Twelve times a year we build a robot forearm that rolls ±190° about its own length, with its wires and a 4 mm air hose passing down the middle. A liner must part them from the hollow input shaft, bore 21 mm, which turns at up to 4600 rpm. Measured from the reducer's output face, forward positive, the forearm's hub holds the liner from 0 to +7 in a hole bored to suit; a thin bearing of 19.05 mm bore, from −237 to −233, steadies its rear. Wires bend sharply where they enter at the rear, so a plastic bush with a spigot 17.49 mm across and 5 mm long must be held in that end.

The rear bearing sets the outside at 19 mm, which leaves 1 mm all round inside the shaft. The bearing is needed: with 0.1 mm of play over the hub's 7 mm, the far end could lean by more than 3 mm. Retaining compound fills that play and holds the tube in the hub.

A 1 mm wall gives a 17 mm passage. I use stainless tube, sawn to 245 mm, from −238 to +7. It ends flush with the hub's floor in front and stands 1 mm out of the bearing behind, so the bush's head stays clear of the turning rings.

The rear end is bored to 17.4 mm, 6 mm deep. The spigot is 0.09 mm larger and holds by its own grip, and the extra millimetre of depth lets its head seat on the tube's end. The wall left there is 0.8 mm.

The part in CadQuery (millimetres):

```python
"""J4 guide tube. z = 0 is its rear end, 238 mm behind the reducer's output face, and z runs forward."""

import cadquery as cq

HTD3_FACE = 9  # the pulley over its flanges
HTD3_HUB = 8
ELBOW_REAR = -48
J4_FACE = 171
J4_PULLEY_END = 1 + HTD3_HUB + HTD3_FACE  # behind the elbow's rear face
BUSH_SEAT = (17.4, 6)

d, wall, length = 19, 1, J4_FACE + 7 - ELBOW_REAR + J4_PULLEY_END + 1  # outside, wall, length
seat = BUSH_SEAT

tube = cq.Workplane("XY").circle(d / 2).circle(d / 2 - wall).extrude(length)
tube = tube.cut(cq.Workplane("XY").circle(seat[0] / 2).extrude(seat[1]))

result = tube
```
